- Floating cup for the lower bearing of a 69,000 rpm spindle. It also houses the preload spring.
- Datum: its lower face, which stands on a soft pad, 25 x 19. Heights in mm.
- Bearing: 19 outside, 6 wide, lower face at 5.5; its outer ring must slide.
- Under the bearing: shim 19 x 13 x 0.5, then a wave spring 15.5 x 12.5, 3 high when working, 21 N.
- If air pushes the rotor down, the shim must be caught after 0.25.
- Shaft nut: 9.5 stem up to the bearing, spinning.
- Outside: a 25.5 seat, ending at 14.5. Two silicone O-rings, 23 x 1.5, carry the holder in it, either side of the balls. Swing is limited to 0.1 in radius.
- Backing vacuum; 600 a year.

I turn the cup from 304 stainless, all its bores in one chucking. The bore is 19.01 mm, so the outer ring slides and the spring works on the bearing, not against the O-rings.

From below, a 2 mm lip with an 11.5 mm eye carries the spring and clears the nut's stem by 1 mm. Next comes a 16 mm pocket round the spring. It ends at 4.75 mm in a step that stands 0.25 mm under the shim and catches it.

The outside is 25.3 mm, which gives 0.1 mm of swing in the seat. Two grooves, 2 mm wide, lie at 6.5 and 10.5 mm, each 2 mm from the plane of the balls, so both rings share the load. Their 23 mm floors squeeze the cord from 1.5 to 1.25 mm and leave a 2 mm wall over the bearing. The cup is 13 mm long and stays inside its seat.

The model, in FreeCAD:

```python
"""Spring holder."""

import FreeCAD as App
import Part
from FreeCAD import Vector

LOWER_W = 6
LOWER_Z = 22
HOLDER_D = 25.3
HOLDER_LIP = 2
HOLDER_SEAT = 25.5
LOWER_EYE = 11.5
HOLDER_BORE = 19.01  # the outer rings slide in it, so the spring doesn't work against the O-rings
DAMPER_D, DAMPER_W, DAMPER_SPAN, DAMPER_LAND = 23, 2, 4, 1.5
WAVE_H, WAVE_POCKET, SHIM_T, END_PLAY = 3, 16, 0.5, 0.25  # the shim is picked to give this end play within 0.05, which sets the preload
SHIM_Z = LOWER_Z - SHIM_T
WAVE_Z = SHIM_Z - WAVE_H
LOWER_HOLDER_Z = WAVE_Z - HOLDER_LIP
balls = LOWER_Z + LOWER_W / 2 - LOWER_HOLDER_Z
LOWER_DAMPERS = (balls - DAMPER_SPAN / 2, balls + DAMPER_SPAN / 2)
LOWER_HOLDER_L = LOWER_DAMPERS[1] + DAMPER_W / 2 + DAMPER_LAND


def above(datum, *corners):
    """Corners (diameter, height in the pump, chamfer if any), measured from a piece's own end face."""
    return [(d, z - datum, *size) for d, z, *size in corners]


def turned(corners):
    """The revolve of corners (diameter, z, chamfer if any)."""
    at = [Vector(c[0] / 2, 0, c[1]) for c in corners]
    points = []
    for i, c in enumerate(corners):
        if len(c) == 3:
            for neighbour in (at[i - 1], at[(i + 1) % len(at)]):
                points.append(at[i] + (neighbour - at[i]).normalize() * c[2])
        else:
            points.append(at[i])
    half = Part.Face(Part.makePolygon(points + points[:1]))
    return half.revolve(Vector(0, 0, 0), Vector(0, 0, 1), 360)


def ring(inside, outside, high):
    return turned([(inside, 0), (outside, 0), (outside, high), (inside, high)])


LOWER_HOLDER_IN = above(LOWER_HOLDER_Z, (LOWER_EYE, LOWER_HOLDER_Z), (LOWER_EYE, WAVE_Z), (WAVE_POCKET, WAVE_Z),
                        (WAVE_POCKET, SHIM_Z - END_PLAY), (HOLDER_BORE, SHIM_Z - END_PLAY)) + [(HOLDER_BORE, LOWER_HOLDER_L, 0.3)]
inside = LOWER_HOLDER_IN
dampers = LOWER_DAMPERS

holder = turned([(HOLDER_D, 0, 0.3), (HOLDER_D, inside[-1][1], 0.3), *inside[::-1]])
for z in dampers:
    holder = holder.cut(ring(DAMPER_D, HOLDER_SEAT, DAMPER_W).translated(Vector(0, 0, z - DAMPER_W / 2)))

result = holder
Part.show(result)
```
